A drone's arm folds by hand on a fixed steel pin, 5 mm across. Two of these bearings, one from each side, sit in the arm's aluminium tongue. Distances are from the tongue's mid-plane, in mm.

- Tongue: faces at ±6.2, hole reamed to 7.00. A slot from -3.2 to 3.2 lets the arm's wires past the pin, so each bearing is pressed into a leaf 3 thick.
- Fork cheeks: inner faces at ±8.
- Between each cheek and the bearing lies a disc spring pack, 10 x 5.2, of two nested discs, which is 1.25 high when free, 1.05 thick at work and presses with 680 N.
- The hinge needs about 1 N m of friction, so that a folded arm stays where it is put.
- The springs' force should not rest on the aluminium alone.
- Movement: 112 degrees, a few times a day. Flight loads bypass the hinge.
- Rain and spray, no regular greasing.
- 960 a year.

Phosphor bronze runs on a steel pin with little grease and stands the wet. The piece is turned and reamed from rod, and parted off at the flange. Then it is held by the barrel, and the flange's recess is cut.

The flange is 10 across, like the springs. It fills what they leave: 8 - 6.2 - 1.05 = 0.75 mm. The springs are not pressed flat, so on a plain flange they would slip at their inner edge, 2.6 mm from the axis. With a friction coefficient of 0.2, 680 N would give 0.35 N m a side, or 0.7 N m for the hinge.

That is 0.3 N m too little to keep a folded arm where it is put. So the flange has a recess, 6.4 across and 0.2 deep, and each pack goes in with its inner edge over it and its outer edge on the cheek. The pack then rests on the recess's rim, 3.2 mm from the axis. The lever from there to its outer edge is 1.8 mm instead of 2.4, which makes it stiffer: 680 N / 0.2 mm x (2.4 / 1.8)² = 6044 N/mm. Two discs, each 0.5 thick, leave 0.25 mm of the free height to their cone. Of this, 0.1875 mm lies between rim and outer edge, and 0.05 mm is left at work, so the pack presses with 6044 x 0.1375 = 831 N. That gives 0.53 N m a side, or 1.06 N m for the hinge. A pack put in the other way round gives only 0.35 N m on its side.

The barrel is 6.2 long, so two bushes meet at the tongue's middle and pass the springs' force from one to the other. Their end faces, 6.6 by 5.06, then carry at most 831 N / 14.1 mm² = 59 MPa.

The barrel's 7.04 mm gives 0.04 of press fit, with a tapered lead-in over its last 0.4 mm. The bore is 5.06 because pressing closes it by about 0.03 in the leaf, which leaves 0.03 of play on the pin.

CAD program (CadQuery, mm):

```python
"""Hinge bush. z = 0 is the tongue's face, 6.2 from its mid-plane; +z points to the fork's cheek."""

import cadquery as cq

FORK_GAP = 16
TONGUE = 12.4
BUSH_D = 7
DISC_PACK = 1.05  # disc springs on both sides of the tongue press on the recess's rim with 831 N: about 1 N m of friction keeps a folded arm
BUSH_BORE = 5.06
RECESS_D, RECESS = 6.4, 0.2  # in the flange, under the springs' inner edge: they slip on its rim, farther from the axis
BUSH = [(6.6, -TONGUE / 2), (BUSH_D + 0.04, 0.4 - TONGUE / 2), (BUSH_D + 0.04, 0), (10, 0), (10, (FORK_GAP - TONGUE) / 2 - DISC_PACK)]  # the two bushes meet, and bear the springs' force

bore = [(BUSH_BORE, BUSH[0][1]), (BUSH_BORE, BUSH[-1][1] - RECESS), (RECESS_D, BUSH[-1][1] - RECESS), (RECESS_D, BUSH[-1][1])]

result = (
    cq.Workplane("XZ")
    .polyline([(d / 2, h) for d, h in BUSH + bore[::-1]])
    .close()
    .revolve(360, (0, 0), (0, 1))
)
```
